At each end of a robot's beam a small holder ties the front cover strip to the upright. Measured from the upright's pocket floor, the strip's rear face and the beam's mid-height, the upright offers M4 clearance holes 10 above and below, 5.5 behind the strip, and the strip has M3 holes 21.5 out from the floor, 22 above and below. The carriage runs up to this spot at the end of its travel: a notch in it, 52 high with 4 mm corner radii, comes within 26 mm of the pocket floor, and a bearing block, or at the motor's end the motor's bracket, stands 13.8 behind the strip. At the end away from the motor, the ball nut's bracket, which moves with the carriage, passes 12.8 behind the strip. The holder carries half of a 0.9 kg strip and a push by hand; 300 are needed yearly.

Load hardly matters here; the carriage's notch sets the shape. The block is 50 mm high, 1 mm clear above and below, and 25.5 mm long, which leaves 0.5 mm when the carriage is hard against its stops. Square corners would then strike the notch's 4 mm radii, so they are rounded to 3 mm. Its depth of 11 mm puts the M4 threads in the middle and stays 1.8 mm off the passing nut bracket and 2.8 mm off the bearing block.

Two M4 threads, 11.5 mm deep, enter the end that rests on the pocket floor. The strip's two M3 threads go right through, 4 mm from the free end and outside the M4 pair in height, so the holes don't meet.

It is milled from 6061-T6 plate in two set-ups, with the end holes drilled in a jig, and anodised.

The model, in build123d:

```python
"""Strip block."""

from functools import cache
from itertools import product as combinations_of
from build123d import *

RIGHT, LEFT, BACK, FRONT, UP, DOWN = (Vector(v) for v in ((1, 0, 0), (-1, 0, 0), (0, 1, 0), (0, -1, 0), (0, 0, 1), (0, 0, -1)))
PITCH = {3: 0.5, 4: 0.7, 5: 0.8, 6: 1, 8: 1.25, 12: 1.75}  # ISO metric coarse
CORE = {3: 2.5, 4: 3.3, 5: 4.2, 6: 5, 8: 6.8, 12: 10.2}
RUN_OUT = 3  # pitches of core hole under a blind thread
BED_L = 490
STRIP_SCREW_X = 223.5
STRIP_SCREW_Z = 22
STRIP_BLOCK, STRIP_BLOCK_SCREW_Z = (25.5, 11, 50), 10


def grid(xs, ys, zs):
    """Every point that the given coordinates make."""
    return [Vector(p) for p in combinations_of(*(v if isinstance(v, (list, tuple)) else [v] for v in (xs, ys, zs)))]


def both(v, mid=0):
    return (mid - v, mid + v)


def facing(spots, way):
    return [Plane(origin=p, z_dir=way).location for p in spots]


def pins(spots, way, d, length, mode=Mode.ADD):
    with Locations(*facing(spots, way)):
        Cylinder(d / 2, length, align=(Align.CENTER, Align.CENTER, Align.MIN), mode=mode)


def drill(spots, way, d, depth):
    pins(spots, way, d, depth, Mode.SUBTRACT)


def tap(spots, way, m, depth, run_out=RUN_OUT):
    """A blind thread, and some pitches of core hole under it."""
    drill(spots, way, m, depth)
    drill(spots, way, CORE[m], depth + run_out * PITCH[m])


def across(axis, at):
    """A sketch plane square to an axis, on which points are (y, z), (x, z) or (x, y), and the way in which that axis runs from it."""
    return {"x": (Plane.YZ.offset(at), RIGHT), "y": (Plane.XZ.offset(-at), BACK), "z": (Plane.XY.offset(at), UP)}[axis]


def prism(axis, span, points, radius=0, mode=Mode.ADD):
    """An outline, extruded along an axis."""
    plane, way = across(axis, span[0])
    with BuildSketch(plane, mode=Mode.PRIVATE) as outline:
        Polygon(*points, align=None)
        if radius:
            fillet(outline.vertices(), radius)
    extrude(outline.sketch, span[1] - span[0], dir=way, mode=mode)


def slab(axis, span, a, b, radius=0, mode=Mode.ADD):
    """A rectangle with round corners, extruded along an axis."""
    prism(axis, span, [(a[0], b[0]), (a[1], b[0]), (a[1], b[1]), (a[0], b[1])], radius, mode)


@cache
def make_strip_block():  # x from the floor of the upright's pocket
    length, depth, height = STRIP_BLOCK
    with BuildPart() as holder:
        slab("y", (0, depth), (-length, 0), both(height / 2), 3)
        tap(grid(0, depth / 2, both(STRIP_BLOCK_SCREW_Z)), LEFT, 4, 11.5)
        drill(grid(STRIP_SCREW_X - BED_L / 2, 0, both(STRIP_SCREW_Z)), BACK, 3, depth)
    return holder.part


result = make_strip_block()
```
